- A cabinet lock clamps its door in a fixed gap of 21.8 mm, but doors are 16 to 22 mm thick. This loose part makes up the difference; 400,000 a year, eight with each lock.
- The kit also has shims of 0.2 mm, up to four for each end, and one 2 mm rubber pad for each end. Door and packing together should come to 22.2 to 22.4 mm on a 16 mm door.
- It lies between the door's inside face and a flange at each end of the lock. Measured from the chamber's end: a boss 24 mm wide rises through the flange and ends, rounded, at 19.5; the door's slot, 25 mm wide, ends at 20; the flange ends at 24.5.
- The flange is 35 mm wide at one end of the lock. At the other it is 27 mm wide with a rounded end, and a plate 35 mm wide lies behind it. The wide flange and the plate should hide the packer.
- Owners add or remove it with the screws slack and the lock still in the door.
- Clamping force: up to 270 N at each end.

To go in while the boss stays in the slot, the packer has to be open on one side. It is a horseshoe that slides on from the lock's end.

Its inside is 25 mm wide and follows the slot's edge, so the whole 3 mm web lies on wood and the boss passes with 0.5 mm a side. Outside it is 31 mm wide and 23 long, hidden by the wide flange at one end and the plate behind at the other. On the 27 mm flange its sides hang over by 2 mm each, but about 110 mm² still bears, mostly at the rounded end; 270 N on that is 2.5 MPa, which is little for PVC.

The thickness is 1 mm. Four shims make 0.8, so one packer takes over at the next step and no thickness is skipped. On a 16 mm door, the pad, four packers and one shim add 6.2 mm and give 22.2.

PVC sheet is cheap, takes up no moisture and hardly gives under this load. A flat outline with corners rounded to 1 mm can be cut on a steel-rule die, many at a stroke, with no mould to pay for.

CAD program (FreeCAD, mm):

```python
"""Door packer. A horseshoe that lies on a flange, round its boss."""

import FreeCAD as App
import Part
from FreeCAD import Vector

BOSS_Y = 57.5
PACKER_R = 15.5
PACKER_WEB = 3
PACKER_T = 1
CHAMBER_L = 100

PACKER_L = BOSS_Y - CHAMBER_L / 2 + PACKER_R


def upright_edges(shape, y):
    """The edges along Z that stand at the given y."""
    edges = []
    for edge in shape.Edges:
        a, b = (edge.Vertexes[0].Point, edge.Vertexes[-1].Point)
        upright = abs(a.z - b.z) > 1e-6 and abs(a.x - b.x) < 1e-6
        if upright and abs(a.y - y) < 1e-6 and abs(b.y - y) < 1e-6:
            edges.append(edge)
    return edges


opening = Part.makeBox(
    2 * (PACKER_R - PACKER_WEB), PACKER_L - PACKER_WEB, PACKER_T, Vector(-(PACKER_R - PACKER_WEB), 0, 0)
)
opening = opening.makeFillet(PACKER_R - PACKER_WEB - 0.1, upright_edges(opening, PACKER_L - PACKER_WEB))

packer = Part.makeBox(2 * PACKER_R, PACKER_L, PACKER_T, Vector(-PACKER_R, 0, 0))
packer = packer.makeFillet(PACKER_R - 0.1, upright_edges(packer, PACKER_L))
packer = packer.cut(opening)

result = packer.makeFillet(1, upright_edges(packer, 0))
Part.show(result)
```
